A spraying drone needs a 16 L tank for crop chemicals, 2,000 a year. Take x across, y aft and z up, from the middle of its two side bearings' tops. It slides in rearward between two channels, 80 mm long about y = 0, open inward from z = −25 to +3, with backs at x = ±174 and lower flanges reaching in to ±150. M5 screws locate it from above at x = ±152.5, y = ±49.5. A battery tray sits at z = 55 on M5 screws at x = ±30, y = −55 and 145; the battery's front is at y = −86, and its two 25 mm straps pass under the tray at y = −20 and 112. A level pump plate hangs at z = −126 on M5 screws at x = ±52, y = 30 and, with 30 mm standoffs, 142. Bought caps have 100 × 6 and 40 × 4 threads. Everything together pulls down with 600 N at full thrust. The tank must drain at a 10° lean and fill through 75 mm or more.

HDPE stands the chemicals, and rotational moulding makes this hollow in one piece with an affordable tool at 2,000 a year. The wall is 3 mm, and the mould parts through both necks. The twelve insert pockets lie across its pull, so their pins are drawn out before it opens. The folds and beads run along the pull, and without draft the shrinking tank would grip the mould there. The folds' sides therefore taper by 2° each toward the middle, from 24 mm apart at the flank to 16 mm at the inner end, and their edges are rounded at 7 mm. The same taper would cost a bead a third of its depth at the middle. Each bead is formed by a loose bar instead, which is drawn out upward before the mould opens, along sides that lean at least 14° that way.

A wing on each side lies in its channel, over a rebate open to the rear, so 600 N bears on the flanges at well under 1 MPa. The M5 inserts sit in blind moulded pockets, so no screw pierces the wall. Their collars stand 3 mm proud, so a 25 mm wing would fill the 28 mm channel exactly, and jam if it were moulded slightly thick. The wing is therefore 24.5 mm thick, and the tank settles by the 0.5 mm of play onto the lower flanges. The four wing inserts are set with heat against a gauge, to 27.5 mm over wing and collar. A slotted 0.5 mm shim must then fill the gap above each collar before its screw is tightened, or the screws would lift the wings off the lower flanges and hang the load on the inserts.

The filler stands at y = −261, clear of the battery, with an 85 mm mouth. The floor falls to the outlet at 12° from the front and from both sides, and at 15° from the rear, more than the lean. A sump level across 168 mm would keep back about 30 mL in a 10° lean to one side. This one is level for only 48 mm, round the outlet's neck, and still keeps back some 2 mL, half of it in front of a fold. The side slopes take 0.09 L of room, of which the tapered folds give 0.06 L back, and the tank still holds over 16 L to the brim. The rear slope also suits the standoffs.

Two folds in the floor damp the surge. Two beads stiffen the roof under the battery, and a hollow ridge through both leads trapped air to the filler.

CAD program (CadQuery, mm):

```python
"""Tank."""

import math
import cadquery as cq


class Neck:
    """A neck with a coarse moulded thread: the diameters over the thread and at its root, and the hole cut in its end."""

    def __init__(self, d, root, pitch, length, bore):
        self.d, self.root, self.pitch, self.length, self.bore = d, root, pitch, length, bore


def sin(degrees):
    return math.sin(math.radians(degrees))


def cos(degrees):
    return math.cos(math.radians(degrees))


def tan(degrees):
    return math.tan(math.radians(degrees))


def corners(x, y):
    return [(x, y), (-x, y), (-x, -y), (x, -y)]


UP, DOWN = (0, 0, 1), (0, 0, -1)
TANK_WALL = 3
TANK_EDGE = 9
TANK_TOP, TANK_FLOOR, TANK_HALF, TANK_REAR = 52, -112, 172, 182
SUMP_Z, SUMP_REAR, SUMP_SLOPES = -132, -5, (12, 15)  # the floor falls to the outlet from both ends, more steeply than the 10° lean
SUMP_SIDES, SUMP_FALL = (24, 98), 12  # across the tank, the floor is level as far as the first x, then rises at this angle to the flank at the second
TANK_SECTION = [(SUMP_SIDES[0], SUMP_Z), (SUMP_SIDES[1], SUMP_Z + (SUMP_SIDES[1] - SUMP_SIDES[0]) * tan(SUMP_FALL)), (TANK_HALF, -34), (TANK_HALF, 0), (138, 0), (124, TANK_TOP)]
TANK_WAIST, TANK_BOW, TANK_STERN = 100, 37, 40  # the sides run straight for this far each way, then turn in by these angles
BROW_Y, BROW_SLOPE, CHIN_Y, CHIN_SLOPE = -112, 15, -150, 30
FILLER_Y, FILLER_R, SHOULDER_Z = -261, 54, 86
DUCT_W, DUCT_Z, DUCT_SLOPE = 18, 50.5, 30  # a hollow ridge leads the air from under the roof, through both beads, to the filler
BEAD_R, BEAD_DEPTH = 16, 12  # two beads across the roof stiffen it under the battery, below the straps; loose bars form them, and are drawn out upward before the mould opens
SHELF_X, SHELF_Y, SHELF_Z = 140, -52, -24.5  # a rebate under each wing, open to the rear, takes the rail's lower flange, with 0.5 mm of play
BAFFLE_X, BAFFLE_Y, BAFFLE_Z, BAFFLE_W = 45, -82, -46, 16  # a fold in each side of the floor damps the surge; its width is that of the inner end
BAFFLE_EDGE, BAFFLE_DRAFT = 7, 2  # its sides part toward the flank, so that the mould comes out
FILLER_NECK = Neck(d=100, root=95, pitch=6, length=22, bore=85)
OUTLET_Y, OUTLET_NECK = -30, Neck(d=40, root=36.6, pitch=4, length=18, bore=24)
NECK_TURNS = 2
INSERT_D, INSERT_DEPTH, INSERT_FLANGE = 9, 10, 3  # the inserts sit in blind pockets, so that no fixing pierces the wall
RAIL_INSERTS = corners(152.5, 49.5)
TRAY_INSERTS = [(x, 45 + y) for x, y in corners(30, 100)]
STANDOFF_L, PUMP_INSERT_Y = 30, 30  # the pump's plate lies level: on its front inserts, and on standoffs under the rear ones
PUMP_INSERTS = [(x, y) for y in (PUMP_INSERT_Y, PUMP_INSERT_Y + STANDOFF_L / tan(SUMP_SLOPES[1])) for x in (52, -52)]
STRAP_Y = (-20, 112)


def inset(points, by):
    """An anticlockwise polygon with every side moved inward."""
    moved = []
    for before, here, after in zip([points[-1], *points], points, [*points[1:], points[0]]):
        a = cq.Vector(here[0] - before[0], here[1] - before[1], 0).normalized()
        b = cq.Vector(after[0] - here[0], after[1] - here[1], 0).normalized()
        scale = by / (1 + a.dot(b))
        moved.append((here[0] - (a.y + b.y) * scale, here[1] + (a.x + b.x) * scale))
    return moved


def rod(at, along, d, length):
    """A round boss or bore."""
    return cq.Workplane(cq.Plane(at, normal=along)).circle(d / 2).extrude(length)


def blend(before, tool, after, radius):
    """Rounds the edges that arose where the tool met the body."""
    old = before.edges().vals() + tool.edges().vals()
    known, lines = set(old), cq.Compound.makeCompound(old)

    def is_new(edge):
        return edge not in known and all(
            lines.distance(cq.Vertex.makeVertex(*edge.positionAt(t).toTuple())) > 0.01 for t in (0.3, 0.6)
        )

    return after.newObject([edge for edge in after.edges().vals() if is_new(edge)]).fillet(radius)


def rear_floor(y):
    return SUMP_Z + (y - SUMP_REAR) * tan(SUMP_SLOPES[1])


INSERT_SEATS = [cq.Plane((x, y, z), normal=UP) for places, z in ((RAIL_INSERTS, 0), (TRAY_INSERTS, TANK_TOP)) for x, y in places]
INSERT_SEATS += [cq.Plane((x, y, rear_floor(y)), normal=DOWN) for x, y in PUMP_INSERTS]
NECK_SEATS = [(FILLER_NECK, cq.Plane((0, FILLER_Y, SHOULDER_Z), (1, 0, 0), UP)), (OUTLET_NECK, cq.Plane((0, OUTLET_Y, SUMP_Z), (1, 0, 0), DOWN))]


def hollows(x0, y0, y1, top, wall, edge=TANK_EDGE, draft=0):
    """A rounded hollow in each side of the tank, open outward and downward; with a draft, its sides part outward."""
    x1 = TANK_HALF + 30
    flare = (x1 - x0) * tan(draft)
    return (
        cq.Workplane("XY", origin=(0, 0, top + wall))
        .polyline(inset([(x0, y0), (x1, y0 - flare), (x1, y1 + flare), (x0, y1)], -wall))
        .close()
        .extrude(SUMP_Z)
        .edges()
        .fillet(edge + wall)
        .mirror("YZ", union=True)
    )


def under_wall(edge):
    """Whether an edge runs along the tank where a wing meets the upper side."""
    return edge.geomType() == "LINE" and abs(edge.tangentAt(0).y) > 0.999 and 130 < abs(edge.Center().x) < 150


def tank_body(wall=0):
    """The faceted tank with its filler column and both necks, as a solid; with a wall, the room in it."""
    def facet(solid, through, normal):
        waste = cq.Workplane(cq.Plane(through, normal=normal)).workplane(offset=-wall).rect(2000, 2000).extrude(1000)
        return solid.cut(waste)

    section = TANK_SECTION + [(-x, z) for x, z in TANK_SECTION[::-1]]

    column = rod((0, FILLER_Y, TANK_FLOOR), UP, 2 * (FILLER_R - wall), SHOULDER_Z - wall - TANK_FLOOR)
    column = column.edges(">Z").fillet(6 - wall)
    column = facet(column, (0, CHIN_Y, TANK_FLOOR + 3), (0, -sin(CHIN_SLOPE), -cos(CHIN_SLOPE)))
    column = column.edges("%ELLIPSE").fillet(TANK_EDGE - wall)

    foot = DUCT_W / 2 + DUCT_Z * tan(DUCT_SLOPE)
    profile = inset([(foot, 0), (DUCT_W / 2, DUCT_Z), (-DUCT_W / 2, DUCT_Z), (-foot, 0)], wall)
    duct = cq.Sketch().polygon([*profile, profile[0]]).vertices().fillet(TANK_EDGE - wall)
    duct_plane = cq.Workplane("XZ", origin=(0, BROW_Y, 0))

    beads = (
        cq.Workplane("YZ", origin=(-TANK_HALF, 0, 0))
        .pushPoints([(y, TANK_TOP + BEAD_R - BEAD_DEPTH) for y in STRAP_Y])
        .circle(BEAD_R + wall)
        .extrude(2 * TANK_HALF)
    )

    pocket = rod((0, 0, -INSERT_DEPTH - wall), UP, INSERT_D + 2 * wall, INSERT_DEPTH + INSERT_FLANGE + wall)
    pocket = pocket.edges("<Z").fillet(1 + wall)

    body = (
        cq.Workplane("XZ", origin=(0, TANK_REAR - wall, 0))
        .polyline(inset(section, wall))
        .close()
        .extrude(TANK_REAR - FILLER_Y + 8 - 2 * wall)
    )
    for side in (1, -1):
        body = facet(body, (side * TANK_HALF, -TANK_WAIST, 0), (side * cos(TANK_BOW), -sin(TANK_BOW), 0))
        body = facet(body, (side * TANK_HALF, TANK_WAIST, 0), (side * cos(TANK_STERN), sin(TANK_STERN), 0))
    body = facet(body, (0, BROW_Y, TANK_TOP), (0, -sin(BROW_SLOPE), cos(BROW_SLOPE)))
    for slope in (CHIN_SLOPE, SUMP_SLOPES[0]):
        body = facet(body, (0, CHIN_Y, TANK_FLOOR), (0, -sin(slope), -cos(slope)))
    body = facet(body, (0, SUMP_REAR, SUMP_Z), (0, sin(SUMP_SLOPES[1]), -cos(SUMP_SLOPES[1])))
    body = body.edges().filter(under_wall).fillet(TANK_EDGE + wall)
    body = body.edges().filter(lambda edge: not under_wall(edge)).fillet(TANK_EDGE - wall)

    body = blend(body, column, body.union(column), 4 + wall)
    body = body.union(duct_plane.placeSketch(duct).extrude(BROW_Y - FILLER_Y))
    for dents in (
        beads,
        hollows(SHELF_X, SHELF_Y, TANK_REAR, SHELF_Z, wall),
        hollows(BAFFLE_X, BAFFLE_Y - BAFFLE_W / 2, BAFFLE_Y + BAFFLE_W / 2, BAFFLE_Z, wall, BAFFLE_EDGE, BAFFLE_DRAFT),
    ):
        body = blend(body, dents, body.cut(dents), 6 - wall)
    aft = duct_plane.placeSketch(duct).extrude(BROW_Y - STRAP_Y[1] - 2 * BEAD_R)  # aft, through both beads
    body = blend(body, aft, body.union(aft), 4 + wall)

    for neck, seat in NECK_SEATS:
        r = neck.root / 2 - wall
        body = body.union(rod(seat.toWorldCoords((0, 0, -wall)), seat.zDir, 2 * r, neck.length))
        for height, radius in ((0, 0.4 + wall), (neck.length, 1)):
            centre = seat.toWorldCoords((0, 0, height - wall))
            body = (
                body.edges("%CIRCLE")
                .filter(lambda edge: abs(edge.radius() - r) < 0.01 and (edge.arcCenter() - centre).Length < 0.01)
                .fillet(radius)
            )

    pockets = cq.Workplane(obj=cq.Compound.makeCompound([pocket.val().moved(cq.Location(seat)) for seat in INSERT_SEATS]))
    return blend(body, pockets, body.cut(pockets), 1.2)


def thread_ridge(neck, foot_r, crest_r, end_z, turns):
    """A trapezoidal right-hand ridge that rises to end_z on the +y side; its foot is sunk in the wall."""
    foot_r += math.copysign(0.3, foot_r - crest_r)
    z, foot, crest = end_z - turns * neck.pitch, 0.32 * neck.pitch, 0.12 * neck.pitch
    path = cq.Wire.makeHelix(neck.pitch, turns * neck.pitch, foot_r, cq.Vector(0, 0, z))
    return (
        cq.Workplane("XZ")
        .polyline([(foot_r, z - foot), (crest_r, z - crest), (crest_r, z + crest), (foot_r, z + foot)])
        .close()
        .sweep(path, isFrenet=True)
        .rotate((0, 0, 0), (0, 0, 1), 90 - 360 * turns)
    )


def tank_form():
    """The room in the mould."""
    form = tank_body()
    for neck, seat in NECK_SEATS:
        ridge = thread_ridge(neck, neck.root / 2, neck.d / 2, neck.length - neck.pitch / 2, NECK_TURNS)
        form = form.union(cq.Workplane(obj=ridge.val().moved(cq.Location(seat))))
    return form


tank = tank_form().cut(tank_body(TANK_WALL))
for neck, seat in NECK_SEATS:
    tank = tank.cut(rod(seat.toWorldCoords((0, 0, neck.length)), seat.zDir * -1, neck.bore, TANK_WALL + 1))

result = tank
```
